Geophones in a seabed recorder hang level in a two-axis gimbal, and this part is the fixed pivot on one side of each axis; an adjustable one stands opposite. On both axes it sits in an M8 thread, and from that member's outer face it is 28 mm to the face of the swinging one, where a 625 ball bearing (5 x 16 x 5 mm) stands 0.5 mm proud. A third copy serves as a stop: 14.4 mm above the outer pivot, its tip must meet the 20 mm thick frame at 30° of tilt. The frame and its load weigh about 1.7 kg, the can's wall is 10 mm thick, and nothing may resonate between 2 and 30 Hz. The air is dry, with silicone oil below; 18 a year.

One shape can do all three jobs, because both axes have the same 28 mm to bridge. The M8 shank is 27.5 mm long under its head, so its end just meets the bearing's inner ring, and a 5 mm long pivot goes on through the bearing. As the stop, the same pivot's 2.5 mm radius touches the frame's face at 14.4 x cos 30° − 2.5 = 10 mm, half the frame's thickness.

It is turned in 303, which cuts cleanly, with thread and pivot in one chucking so that they run true. The pivot is then ground to 4.99 mm, to slip into the bearing without shake.

Twenty millimetres of M8 core between the can's wall and the bearing give about 6,700 N/mm. With half of the 1.7 kg that is some 450 Hz, far above the band. A 12 mm head with a 1.5 mm slot seats on the outside, and a thread relief lets it pull right home.

CAD program (FreeCAD, mm):

```python
"""Trunnion."""

import FreeCAD as App
import Part
from FreeCAD import Vector

CAN_OD = 180
FRAME_L = 124
BEARING_W = 5
BEARING_SEAT = 4.5
TRUNNION_TIP, TRUNNION_HEAD, TRUNNION_HEAD_H, TRUNNION_SLOT = 4.99, 12, 5, 1.5
RELIEF = {5: (3.7, 1.6), 8: (6.2, 2.65), 12: (9.4, 4), 16: (13, 4), 24: (21.7, 4)}  # DIN 76 thread reliefs: diameter, width
TRUNNION_L = (CAN_OD - FRAME_L) / 2 - (BEARING_W - BEARING_SEAT)


def pin(radius, top, bottom, chamfer):
    """A cylinder on the z axis with its lower rim chamfered."""
    cylinder = Part.makeCylinder(radius, top - bottom, Vector(0, 0, bottom))
    rim = [e for e in cylinder.Edges if abs(e.CenterOfMass.z - bottom) < 1e-3]
    return cylinder.makeChamfer(chamfer, rim)


relief_d, relief_w = RELIEF[8]

head = Part.makeCylinder(TRUNNION_HEAD / 2, TRUNNION_HEAD_H)
relief = Part.makeCylinder(relief_d / 2, relief_w, Vector(0, 0, -relief_w))
thread = pin(4, -relief_w, -TRUNNION_L, 0.8)  # M8
tip = pin(TRUNNION_TIP / 2, -TRUNNION_L, -TRUNNION_L - BEARING_W, 0.4)
screw = head.multiFuse([relief, thread, tip]).removeSplitter()

slot = Part.makeBox(
    TRUNNION_SLOT, 2 * TRUNNION_HEAD, TRUNNION_SLOT,
    Vector(-TRUNNION_SLOT / 2, -TRUNNION_HEAD, TRUNNION_HEAD_H - TRUNNION_SLOT),
)
screw = screw.cut(slot)

result = screw
Part.show(result)
```
